Two ring magnets turn with a motor's shaft, one for the speed signal and one for the position switches. Design the hub that carries them. Distances run rearward from the shoulder on the shaft where the hub stops.

- Shaft: 16.025 across from 0 to 11, then 15.97 to 38
- Speed magnet: 6 poles, bore 37, outside 43, from 13 to 25; it runs in a 44 mm stator bore
- Switch magnet: bore 28, outside 40, from 31 to 35, 6 poles on its rear face
- A fixed wall with a 38 mm hole surrounds the shaft up to 1

The magnets are brittle and are glued on. Their angle to the shaft must be set during pressing, and the hub must come off again for bearing changes. 3000 rpm, about 95 °C, negligible torque. 5,000 a year.

With only 0.5 mm between the speed magnet and its stator, the seats must run true to the bore. So the hub is turned from free-cutting steel, with bore and both seats in one chucking. Steel also closes the magnets' field behind them.

The bore is 16.00 throughout. Only the first 11 mm of the shaft are oversize, by 0.025, and there the hub is a plain nose 24 across. The press therefore strains the nose and not the brittle rings. It holds about 35 Nm, far more than needed, without a key.

A 40 mm collar at 11 to 13 stops the speed magnet. The seats are 36.94 and 27.94, which leaves 0.06 for glue. The step between them, at 31, stops the switch magnet.

Two M3 threads in the rear end, 22 apart, set the angle in the gluing jig and in the press. Later they take the puller.

The threads alone would also let the hub in half a turn out. With six poles that swaps north and south, and the position switches then drive the motor the wrong way. So the rear end has a third hole, 2.5 across and 3 deep, 11 from the axis and 90° from the threads, for a 2 mm pin in the jig and in the press. Half a turn out, the pin meets solid steel and the hub doesn't seat.

The part in build123d (millimetres):

```python
"""Tacho hub. Only its nose is tight on the shaft, so that the press does not strain the magnets."""

from math import radians, tan
from build123d import *

LEAD_IN = 0.5
TAP_DRILL = {2: 1.6, 2.5: 2.05, 3: 2.5, 4: 3.3, 5: 4.2, 8: 6.8, 16: 14.5}
TACHO_SEAT_D = 16
TACHO_HUB_AT = 209
TACHO_MAGNET, TACHO_MAGNET_AT = (37, 43, 12), 222  # bore, outside, length
HALL_MAGNET, HALL_MAGNET_AT = (28, 40, 4), 240
TACHO_HUB_END, TACHO_NOSE_D, GLUE_GAP = HALL_MAGNET_AT + HALL_MAGNET[2], 24, 0.06
PULLER_R, PULLER_ANGLES, PULLER_TAP, PULLER_DRILL = 11, (0, 180), 6, 8  # M3: they clock the hub in the press, and draw it off
PIN_ANGLE, PIN_HOLE, PIN_DEPTH = 90, 2.5, 3  # for a 2 mm pin in the jig and the press, which keeps the hub from going in half a turn out


def slope(angle):
    return tan(radians(angle))


def spots(radius, angles, z=0):
    return [Rot(0, 0, a) * Pos(radius, 0, z) for a in angles]


def outline(points, plane=Plane.XZ):
    """A closed sketch through (u, v) or (u, v, corner radius); on the XZ plane it is a half section (radius, z)."""
    with BuildSketch(plane) as sketch:
        Polygon(*(p[:2] for p in points), align=None)
        for u, v, radius in (p for p in points if len(p) > 2):
            fillet(sketch.vertices().sort_by_distance((u, v, 0))[0], radius)
    return sketch.sketch


def blind(d, depth, thread=0, thread_depth=0):
    """A drilled hole from z = 0 toward -Z, with its point; its mouth is tapped or reamed wider."""
    mouth = [(thread / 2, 0), (thread / 2, -thread_depth), (d / 2, -thread_depth)] if thread else [(d / 2, 0)]
    with BuildPart() as hole:
        revolve(outline([(0, 0), *mouth, (d / 2, -depth), (0, -depth - d / 2 * slope(20))]))
    return hole.part


def tacho_hub_contour():
    """Nose, collar, seat of the tachogenerator's magnet, seat of the Hall magnet."""
    nose, seat, step, collar = TACHO_NOSE_D / 2, (TACHO_MAGNET[0] - GLUE_GAP) / 2, (HALL_MAGNET[0] - GLUE_GAP) / 2, TACHO_MAGNET[0] / 2 + 1.5
    points = [(nose - LEAD_IN, TACHO_HUB_AT), (nose, TACHO_HUB_AT + LEAD_IN), (nose, TACHO_MAGNET_AT - 2), (collar, TACHO_MAGNET_AT - 2), (collar, TACHO_MAGNET_AT), (seat, TACHO_MAGNET_AT),
              (seat, HALL_MAGNET_AT - LEAD_IN), (seat - LEAD_IN, HALL_MAGNET_AT), (step, HALL_MAGNET_AT), (step, TACHO_HUB_END - LEAD_IN), (step - LEAD_IN, TACHO_HUB_END)]
    return [(r, z - TACHO_HUB_AT) for r, z in points]


r, end = TACHO_SEAT_D / 2, TACHO_HUB_END - TACHO_HUB_AT
with BuildPart() as hub:
    revolve(outline([(r, LEAD_IN), (r + LEAD_IN, 0), *tacho_hub_contour(), (r + LEAD_IN, end), (r, end - LEAD_IN)]))
    with Locations(spots(PULLER_R, PULLER_ANGLES, end)):
        add(blind(TAP_DRILL[3], PULLER_DRILL, 3, PULLER_TAP), mode=Mode.SUBTRACT)
    with Locations(spots(PULLER_R, [PIN_ANGLE], end)):
        add(blind(PIN_HOLE, PIN_DEPTH), mode=Mode.SUBTRACT)

result = hub.part
```
